Hinged lid over the rotor of a bench centrifuge. The user must see through it whether the rotor has stopped. Shut position, mm from the rotor axis (y back) and the bench (z).

- Spinning tube tips reach radius 47 at z 72; caps reach radius 26 at z 102. Top below z 130.
- Hinge pin 3 mm at y 70.5, z 46.2. Free width for the lid between housing lugs: x 11.8 to 26.25 on each side, including an O-ring, 4 × 1.5, squeezed to 1.2 against the inner lug.
- The case's ledge is an arch of radius 265, top z 53.3 at y −5. A trough of radius 72.4 about y −3 lies inside it, with its front floor at z 32.5.
- Two spring bolts, half-round, radius 4.55, at x ±19.5, reach radius 74.1 with their undersides near z 37. Their tops slope at 25° from the vertical.
- Open at 92°, it rests on ribs 11.5 behind the pin and takes 25 N at its front edge.
- Wiped with 70% ethanol.
- 30,000 a year.

Seeing the rotor and taking a hand's load point to clear, tough polycarbonate, injection moulded with a 2.2 mm wall.

- The dome has a radius of 71.7 mm and tops out at z 116. It clears the tube caps by about 6 mm.
- An apron dips into the trough and carries two half-round windows for the bolts. The bars under them are chamfered inside at 25°, right up to the sill. A lid let go short of the click therefore cannot hang on a bolt's edge.
- The 25 N load, 146 mm from the pin, becomes 25 × 146 / 11.5 = 320 N at the stops. The flat back wall that meets them is 3.3 mm thick.
- Two knuckles, 13 mm long, share that force on the pin: 160 / (2 × 1.6 × 13) = 4 MPa beside the bore.
- A 4.3 mm spigot on each knuckle holds its O-ring, which brakes the lid.
- The gate sits in the thick back wall, away from the view.

CAD program (FreeCAD, mm):

```python
"""Lid."""

import FreeCAD as App
import Part
from FreeCAD import Vector
from math import cos, radians, sin, sqrt, tan

WALL = 2.2
DRAFT = 0.6
LID_GATE = 3
GATE_MARK = 0.5
DRILL_POINT = 118
HEM = 6  # lower edge above the bench
BARREL = ((82.1, 4), (79.7, 29), (73.7, 57))  # radius, height
SCOOP_R, SCOOP_X, SCOOP_LEAN = 104, 25, 3.3
REAR_Y, REAR_LEAN = 77, 2
TAIL, TAIL_LEAN = ((63, 50), (27, 89)), 6  # facets between barrel and rear wall
ARCH_R, ARCH_Y, ARCH_Z = 265, -5, 53.3
APRON_EDGE = ((-68, 34.5), (-56, 44.7), (-30, 54.5))  # y, z
APRON_R = 71.6
APRON_Y = -3
DOME_R, DOME_Z, FLARE_R, FLARE_FROM = 71.7, 44.5, 100, 28
HINGE_Y, HINGE_Z, PIN_D, KNUCKLE_R, LID_BACK = 70.5, 46.2, 3, 3.2, 3.7
KNUCKLE_X = (13, 26)
BACK_WALL = 3.3
RING_SEAT = (4.3, 0.9)
BOLT_X = 19.5
BOLT_Z = 36.7
BOLT_R = 4.5
BOLT_RAMP = 25
SILL_Z = BOLT_Z - 0.1
HINGE = Vector(0, HINGE_Y, HINGE_Z)
LID_GATE_AT = HINGE - Vector(0, LID_BACK, 0)
LID_EDGE = App.Placement(Vector(0, 0, 0.2), App.Rotation(Vector(1, 0, 0), 0.15))  # the lid lands at its front, and stays 0.4 off the ledge at the hinge


def polar(radius, angle):
    """A vector in the YZ plane."""
    return Vector(0, radius * cos(radians(angle)), radius * sin(radians(angle)))


def profile(arcs, corners):
    """A face bounded by arcs and by the polyline that closes them."""
    edges = [arc.toShape() for arc in arcs] + Part.makePolygon(corners).Edges
    return Part.Face(Part.Wire(edges))


def spun(face):
    """A face revolved about Z."""
    return face.revolve(Vector(0, 0, 0), Vector(0, 0, 1), 360)


def both(corners):
    """The right half of an outline, completed by its mirror image."""
    return [*corners, *[(-x, *rest) for x, *rest in reversed(corners)]]


def inset_polygon(corners, inset, z):
    """A convex, counterclockwise polygon at height z, its sides moved inward."""
    points = [Vector(x, y, z) for x, y in corners]
    moved = []
    for i, point in enumerate(points):
        before = (point - points[i - 1]).normalize()
        after = (points[(i + 1) % len(points)] - point).normalize()
        moved.append(point + (after - before) * (inset / before.cross(after).z))
    return Part.makePolygon(moved + moved[:1])


def before_rear(point, inset):
    """All that lies before a plane parallel to the rear wall, inset from a point."""
    turn = App.Rotation(Vector(1, 0, 0), REAR_LEAN)
    box = Part.makeBox(300, 300, 300, Vector(-150, -300, -150))
    return box.transformed(App.Placement(point - polar(inset, REAR_LEAN), turn).toMatrix())


def before_lid_back(inset):
    return before_rear(HINGE, LID_BACK + inset)


def gate_mark(gate):
    """The dimple that is left of a direct gate, in the back of the lid."""
    r = (gate + GATE_MARK) / 2
    depth = r / tan(radians(DRILL_POINT / 2))
    along = Vector(0, 1, 0)
    tip = Part.makeCone(0, r, depth, LID_GATE_AT - along * depth, along)
    return Part.makeCylinder(r, 1, LID_GATE_AT, along).fuse(tip)


def skirt(inset):
    """The housing's flanks, inset from the outside."""
    low, high = BARREL[0][1], BARREL[2][1]
    flank = [Vector(0, r - inset, z) for r, z in BARREL]
    barrel = spun(profile([Part.Arc(*flank)], [flank[2], Vector(0, 0, high), Vector(0, 0, low), flank[0]]))
    tail = Part.makeLoft([
        inset_polygon(both(TAIL), inset, low),
        inset_polygon(both(TAIL), inset + (high - low) * tan(radians(TAIL_LEAN)), high),
    ], True, True)
    body = barrel.fuse(tail).removeSplitter()
    body = body.common(before_rear(Vector(0, REAR_Y, HEM), inset))
    radius = SCOOP_R - inset + 5 * tan(radians(SCOOP_LEAN))
    for x in (SCOOP_X, -SCOOP_X):
        body = body.common(Part.makeCone(radius, radius - 60 * tan(radians(SCOOP_LEAN)), 60, Vector(x, 0, HEM - 5)))
    return body


def under_arch(drop):
    """All that lies under the ledge, lowered by drop."""
    center = Vector(0, ARCH_Y, ARCH_Z - ARCH_R)
    rear, top, front = [center + polar(ARCH_R - drop, angle) for angle in (62, 90, 118)]
    face = profile([Part.Arc(rear, top, front)], [front, Vector(0, front.y, -30), Vector(0, rear.y, -30), rear])
    return face.translated(Vector(-120, 0, 0)).extrude(Vector(240, 0, 0))


def over_apron():
    """All that lies over the lower edge of the lid's apron."""
    start, middle, end = [Vector(0, y, z) for y, z in APRON_EDGE]
    face = profile(
        [Part.Arc(start, middle, end)],
        [end, Vector(0, end.y, 70), Vector(0, -90, 70), Vector(0, -90, start.z), start],
    )
    return face.translated(Vector(-90, 0, 0)).extrude(Vector(180, 0, 0))


def dome(inset):
    """A sphere that flares toward the rim, with a flat back at the hinge."""
    center = Vector(0, 0, DOME_Z)
    flare_center = center - polar(FLARE_R - DOME_R, FLARE_FROM)
    rim = flare_center + polar(FLARE_R - inset, 1)
    joint = center + polar(DOME_R - inset, FLARE_FROM)
    top = center + Vector(0, 0, DOME_R - inset)
    flare = Part.Arc(rim, flare_center + polar(FLARE_R - inset, FLARE_FROM / 2), joint)
    cap = Part.Arc(joint, center + polar(DOME_R - inset, 60), top)
    body = spun(profile([flare, cap], [top, Vector(0, 0, rim.z), rim]))
    return body.common(before_lid_back(inset * BACK_WALL / WALL))


def lid_windows():
    grow = 0.4  # 0.4 of play at the sides
    r = BOLT_R + grow
    half = sqrt(r ** 2 - grow ** 2)
    windows = []
    for x in (-BOLT_X, BOLT_X):
        left, right = Vector(x - half, -66, SILL_Z), Vector(x + half, -66, SILL_Z)
        arc = Part.Arc(left, Vector(x, -66, SILL_Z + grow + r), right)
        windows.append(profile([arc], [right, left]).extrude(Vector(0, -40, 0)))
    return windows


def lid_ramps():
    """The bars under the windows are chamfered inside, at the bolts' angle and right up to the sill, so that the lid can't hang short of the click."""
    sill_r, slope = 72.7, tan(radians(BOLT_RAMP))
    cone = Part.makeCone(sill_r + 5 * slope, sill_r, 5, Vector(0, 0, SILL_Z - 5))
    width = 2 * BOLT_R + 0.6
    return [
        Part.makeBox(width, 14, 4, Vector(x - width / 2, -77, SILL_Z - 4)).common(cone)
        for x in (-BOLT_X, BOLT_X)
    ]


def knuckle(x):
    length = KNUCKLE_X[1] - KNUCKLE_X[0]
    at = HINGE + Vector(x, 0, 0)
    corners = ((0, -2.5), (0, KNUCKLE_R), (-LID_BACK - 1, KNUCKLE_R + 1), (-LID_BACK - 1, -2.2))
    points = [at + Vector(0, y, z) for y, z in corners]
    root = Part.Face(Part.makePolygon(points + points[:1])).extrude(Vector(length, 0, 0))
    return Part.makeCylinder(KNUCKLE_R, length, at, Vector(1, 0, 0)).fuse(root).removeSplitter()


def ring_seat(side):
    along = Vector(side, 0, 0)
    return Part.makeCylinder(RING_SEAT[0] / 2, RING_SEAT[1], HINGE + along * (KNUCKLE_X[0] - RING_SEAT[1]), along)


def knuckle_bore(side):
    r, start = PIN_D / 2 + 0.06, KNUCKLE_X[0] - RING_SEAT[1]
    along = Vector(side, 0, 0)
    return Part.makeCone(r, r + 90 * tan(radians(DRAFT)), 90, HINGE + along * start, along)


def make_lid():
    """Built shut, in the housing's coordinates."""
    brim = skirt(0.3).common(under_arch(-2)).common(before_lid_back(0))

    apron = Part.makeCone(APRON_R, APRON_R + 25 * tan(radians(DRAFT)), 25, Vector(0, APRON_Y, APRON_EDGE[0][1] - 1))
    apron = apron.common(over_apron()).common(under_arch(-1))

    lid = dome(0).fuse(brim).removeSplitter()
    lid = lid.cut(under_arch(-0.05).transformed(LID_EDGE.toMatrix()))
    lid = lid.fuse(apron).removeSplitter()
    for x in (KNUCKLE_X[0], -KNUCKLE_X[1]):
        lid = lid.fuse(knuckle(x))
    for side in (1, -1):
        lid = lid.fuse(ring_seat(side))
    lid = lid.removeSplitter()

    for tool in [dome(WALL), *lid_windows(), *lid_ramps(), knuckle_bore(1), knuckle_bore(-1), gate_mark(LID_GATE)]:
        lid = lid.cut(tool)
    return lid.removeSplitter()


result = make_lid()
Part.show(result)
```
